The lid shuts a toy's gear case, steadies its shafts and carries its motor; take the case's rim as zero height and the 2 mm output spindle, which turns and ends 0.8 mm above the rim, as the origin. Fixed 1.5 mm gear pins stand at (-9.95, 7.46) and (-2.49, 17.42), end 0.4 mm below the rim and carry gears whose tops are 6.1 and 3.5 mm below it, and the motor's shaft points down at (9.95, 17.42); the case's inner wall runs 11.3 mm outside the outline through these four axes, with pilot holes for 2.3 mm screws at (-17.3, 20.8) and (17, 2). The motor is 20.1 mm across, 15.1 mm over its flats, which face along y, and 25 mm long, with a 6.15 mm boss, and turns with 1.8 mN m at stall; it should go in without screws, from a mould without slides.

Gear centres decide how this train runs, so the lid must sit exactly. A tapered lip, 1.5 mm deep, locates it inside the case wall, and the two screws only hold it down.

Acetal, injection moulded, serves as a bearing for the spindle and also springs well. The spindle runs in a 2.15 mm hole. The pins enter blind 1.6 mm holes in bosses that end 0.2 mm above their gears, which sets the gears' end play.

The motor's boss drops into a 6.2 mm hole. Two cradles, 7 mm high, steady the can, and two hooks along its flats snap over its end, 25.3 mm up. They bend out by 0.7 mm; with a root 1.95 mm thick the strain is about 1.5 x 1.95 x 0.7 / 25.3² = 0.3%. Windows of 6.6 x 3.3 mm under the hooks let steel blades form their undersides, so the mould needs no slide.

The model, in CadQuery:

```python
"""Gear case lid. The case's rim lies at z = 40.4 here, and the spindle's axis at x = 0, y = -14."""

import math
import cadquery as cq

THIN_WALL = 1.5
RIB = 1.4
DRAFT = 1
PIN_DRAFT = 0.6
PLAY = 0.1
RUNNING_PLAY = 0.15
SMALL_SCREW = (2.3, 8)
TURRET_Y = -14
SHAFT_D = 2
MODULE = 0.5
PINION_TEETH = 10
WHEEL_TEETH = 40
GEAR_CENTRES = MODULE * (PINION_TEETH + WHEEL_TEETH) / 2 - 0.06  # the play of the bores opens it again
SPINDLE_AT = (0, TURRET_Y)
SECOND_AT = (SPINDLE_AT[0] - 0.8 * GEAR_CENTRES, SPINDLE_AT[1] + 0.6 * GEAR_CENTRES)
FIRST_AT = (SECOND_AT[0] + 0.6 * GEAR_CENTRES, SECOND_AT[1] + 0.8 * GEAR_CENTRES)
MOTOR_AT = (FIRST_AT[0] + GEAR_CENTRES, FIRST_AT[1])
CASE_TOP = 40.4
CASE_ROOM = 11.2
LID_LIP = (1.1, 1.5)
LID_SCREWS = [(-17.3, 6.8), (17, -12)]
PINION_FACE, WHEEL_FACE = 3.2, 2
SECOND_Z = 29.1
FIRST_Z = 31.7
GEAR_PIN_D = 1.5
MOTOR_D = 20.1
MOTOR_FLATS = 15.1
MOTOR_LENGTH = 25
MOTOR_BOSS_D = 6.15
MOTOR_Z = CASE_TOP + THIN_WALL
HOOK_HEIGHT = MOTOR_LENGTH + 0.3


def boss_d(screw):
    return round(2.1 * screw[0], 1)


def pillar(at, z0, z1, d, draft=PIN_DRAFT):
    """A round boss or bore along z: d across at z0, and widening by the draft toward z1."""
    foot, way, length = cq.Vector(*at, z0), cq.Vector(0, 0, z1 - z0), abs(z1 - z0)
    if not draft:
        return cq.Solid.makeCylinder(d / 2, length, foot, way)
    return cq.Solid.makeCone(d / 2, d / 2 + length * math.tan(math.radians(draft)), length, foot, way)


def countersink(at, mouth, d, size, way=1):
    """The lead-in of a bore along z that opens upward, or downward."""
    return pillar(at, mouth - way * (size + 0.1), mouth, d - 0.2, 45)


def case_plan(grow):
    """The gear case in plan: an outline round the four shafts."""
    return (
        cq.Workplane("XY", origin=(0, 0, CASE_TOP))
        .polyline([SPINDLE_AT, MOTOR_AT, FIRST_AT, SECOND_AT])
        .close()
        .offset2D(CASE_ROOM + grow)
    )


flat, top = MOTOR_FLATS / 2, MOTOR_Z + HOOK_HEIGHT
gap = 0.35 - (top - MOTOR_Z) * math.tan(math.radians(PIN_DRAFT))

lid = (
    case_plan(THIN_WALL)
    .extrude(THIN_WALL)
    .pushPoints(LID_SCREWS)
    .circle(boss_d(SMALL_SCREW) / 2 + 0.6)
    .extrude(THIN_WALL)
    .pushPoints(LID_SCREWS)
    .circle(SMALL_SCREW[0] / 2 + 0.1)
    .cutBlind(THIN_WALL)
    .center(*MOTOR_AT)
    .circle((MOTOR_BOSS_D + PLAY / 2) / 2)
    .cutBlind(THIN_WALL)
    .rarray(1, 2 * flat - 2.6, 1, 2)
    .rect(6.6, 3.3)  # windows under the hooks
    .cutBlind(THIN_WALL)
    .cut(countersink(MOTOR_AT, MOTOR_Z, MOTOR_BOSS_D + PLAY / 2, 0.3))
)

lip = (
    case_plan(PLAY / 2)
    .extrude(-LID_LIP[1], taper=15)
    .cut(case_plan(-LID_LIP[0]).extrude(-LID_LIP[1]))
)
lid = lid.union(lip)

for at, z, d in ((SECOND_AT, SECOND_Z, GEAR_PIN_D), (FIRST_AT, FIRST_Z, GEAR_PIN_D), (SPINDLE_AT, SECOND_Z + 1, SHAFT_D)):
    mouth, hole = z + PINION_FACE + WHEEL_FACE + 2 * PLAY, d + (PLAY if d < SHAFT_D else RUNNING_PLAY)
    lid = (
        lid.union(pillar(at, mouth, CASE_TOP, d + 2.1))
        .cut(pillar(at, z, MOTOR_Z - (d < SHAFT_D) * RIB, hole, 0))
        .cut(countersink(at, mouth, hole, 0.5, -1))
    )

# Two cradles round the motor's can, and two hooks that snap over its end.
motor_plane = cq.Workplane("XY", origin=(*MOTOR_AT, MOTOR_Z))
cradles = (
    cq.Workplane(obj=pillar(MOTOR_AT, MOTOR_Z + 7, MOTOR_Z, MOTOR_D + 2 * RIB))
    .cut(pillar(MOTOR_AT, MOTOR_Z, MOTOR_Z + 7, MOTOR_D + 2 * PLAY))
    .intersect(motor_plane.rect(2 * MOTOR_D, 9).extrude(8, taper=DRAFT))
)
lid = lid.union(cradles)

corners = [
    (flat + 0.35, MOTOR_Z),
    (flat + 2.3, MOTOR_Z),
    (flat + 1.3, top + 2.6),
    (flat + 0.3, top + 2.6),
    (flat - 0.7, top + 0.6),
    (flat - 0.7, top),
    (flat + gap, top),
]
for s in (-1, 1):
    hook = (
        cq.Workplane("YZ", origin=(MOTOR_AT[0], 0, 0))
        .polyline([(MOTOR_AT[1] + s * y, z) for y, z in corners])
        .close()
        .extrude(4, both=True)
        .intersect(
            cq.Workplane("XY", origin=(*MOTOR_AT, MOTOR_Z))
            .rect(6, 2 * MOTOR_D)
            .extrude(MOTOR_LENGTH + 4, taper=PIN_DRAFT)
        )
    )
    lid = lid.union(hook)

result = lid
```
